This shaft carries one drive wheel of a 230 g car and takes the gearbox's final drive. Measure along it from the case's joint face, outward positive.

The inner bearing is a bore from −1 to −8.2, 4.07 mm at its mouth and narrowing 0.6° a side. The outer bearing is 5.6 mm, from 8.0 to 10.6. Between −1 and 5.4 an idler gear turns on you, with a bore of 4.2 mm at 5.4 and the same taper. A 14-tooth pinion (module 0.5, 20°, shift +0.2, 8.2 mm across its tips and 5.6 mm across its roots) drives you 2.286:1 at 11.4 mm centres, with its teeth free from 4.7 to 7.6.

The road wheel slides on from 12.0 to 18.2. It needs the standard section, 5.4 mm with flats 3.7 apart, and a 2.5 mm tapping screw that enters your end by 6.6 mm. Stall torque is 0.08 N m, and the tyre carries 0.7 N at 17.7. Yearly need: 40,000.

Gear, journals and wheel seat can be one acetal moulding, which saves a joint that would have to carry 0.08 N m.

The driven wheel has 32 teeth with a shift of −0.2, from 5.4 to 7.5. Below it the journal starts at 4.0 mm and narrows 0.6° a side down to −6. That is mould draft, and it matches the idler and the case bore, so play stays at 0.2 mm all along. A shoulder 7.2 mm across ends at 7.7 and leaves 0.3 mm of end play under the outer bearing.

The shaft stays round to 11, past the bearing, and then has its flats. They too have draft, so they are 3.7 apart at the root and 3.55 at the tip. The screw's pilot is 2 mm and 10.7 deep, so the screw never bottoms. Only about 0.8 mm of wall is left beside it at the flats, so the wheel's hub, which surrounds the shaft there, has to back it up.

The model, in build123d:

```python
"""Output shaft."""

import math
from build123d import *

UP = (Align.CENTER, Align.CENTER, Align.MIN)
SIDES = (-1, 1)  # the two flanks of a tooth
FINE_DRAFT = 0.6  # bores and shafts
FINE_LEAN = math.tan(math.radians(FINE_DRAFT))
MODULE, PRESSURE_ANGLE, BACKLASH = 0.5, 20, 0.08
WHEEL_FORM = (1.2, 1.45)
OUTPUT_Z = 32
OUTPUT_SHIFT = 0.2
SECOND_LEVELS = (-1, 1, 5.4)  # the idler gear: underside and top of its large teeth, top of its small ones
OUTPUT_LEVELS = (-6, SECOND_LEVELS[-1], 7.5, 7.7, 11, 18.2)  # journal, wheel, shoulder, round, flats, end
JOURNAL_D = 4
SHAFT_D, SHAFT_FLATS, SHAFT_PILOT = 5.4, 3.7, 2


def polar(radius, degrees):
    return (radius * math.cos(math.radians(degrees)), radius * math.sin(math.radians(degrees)))


def cored_hole(diameter, depth, lead_in=0.0):
    """Cuts a drafted hole along +z from each of the current locations; the diameter is its mouth's."""
    Cone(diameter / 2, diameter / 2 - depth * FINE_LEAN, depth, align=UP, mode=Mode.SUBTRACT)
    if lead_in:
        Cone(diameter / 2 + lead_in, diameter / 2 - 0.1, lead_in + 0.1, align=UP, mode=Mode.SUBTRACT)


def journal_d(level):
    return JOURNAL_D - 2 * (OUTPUT_LEVELS[1] - level) * FINE_LEAN


def gear_outline(teeth, form, shift=0.0):
    """Involute teeth, the first on +x."""
    pitch, angle = MODULE * teeth / 2, math.radians(PRESSURE_ANGLE)
    base, root, tip = pitch * math.cos(angle), pitch - (form[1] - shift) * MODULE, pitch + (form[0] + shift) * MODULE
    thickness = MODULE * (math.pi / 2 + 2 * shift * math.tan(angle)) - BACKLASH

    def half(radius):
        rolled = math.acos(min(1, base / radius))
        return math.degrees(thickness / (2 * pitch) + math.tan(angle) - angle - math.tan(rolled) + rolled)

    foot = root + 0.2 * MODULE  # the root is rounded from here down
    start = base if base > foot + 0.05 else foot
    flank = (start, (start + tip) / 2, tip)
    with BuildSketch() as outline:
        with BuildLine():
            for k in range(teeth):
                middle = 360 * k / teeth
                for s in SIDES:
                    ThreePointArc(*[polar(r, middle + s * half(r)) for r in flank])
                    if start > foot:
                        Line(polar(foot, middle + s * half(start)), polar(start, middle + s * half(start)))
                Line(polar(tip, middle - half(tip)), polar(tip, middle + half(tip)))
                ThreePointArc(polar(foot, middle + half(start)), polar(root, middle + 180 / teeth), polar(foot, middle + 360 / teeth - half(start)))
        make_face()
    return outline.sketch


def double_d(diameter, flats):
    with BuildSketch() as section:
        Circle(diameter / 2)
        Rectangle(diameter, flats, mode=Mode.INTERSECT)
    return section.sketch


foot, under, top, shoulder, flats, end = OUTPUT_LEVELS
with BuildPart() as shaft:
    with BuildSketch(Plane.XZ):
        Polygon((0, foot), (journal_d(foot) / 2 - 0.3, foot), (journal_d(foot) / 2, foot + 0.3), (JOURNAL_D / 2, under), (JOURNAL_D / 2, top), (3.6, top), (3.6, shoulder), (SHAFT_D / 2, shoulder), (SHAFT_D / 2, flats), (0, flats), align=None)
    revolve(axis=Axis.Z)
    extrude(Plane.XY.offset(under) * gear_outline(OUTPUT_Z, WHEEL_FORM, -OUTPUT_SHIFT), top - under)
    extrude(Plane.XY.offset(flats) * double_d(SHAFT_D, SHAFT_FLATS), end - flats, taper=FINE_DRAFT)
    chamfer(shaft.edges().group_by(Axis.Z)[-1], 0.3)
    with Locations(Plane.XY.offset(end).reverse()):
        cored_hole(SHAFT_PILOT, end - top)

result = shaft.part
```
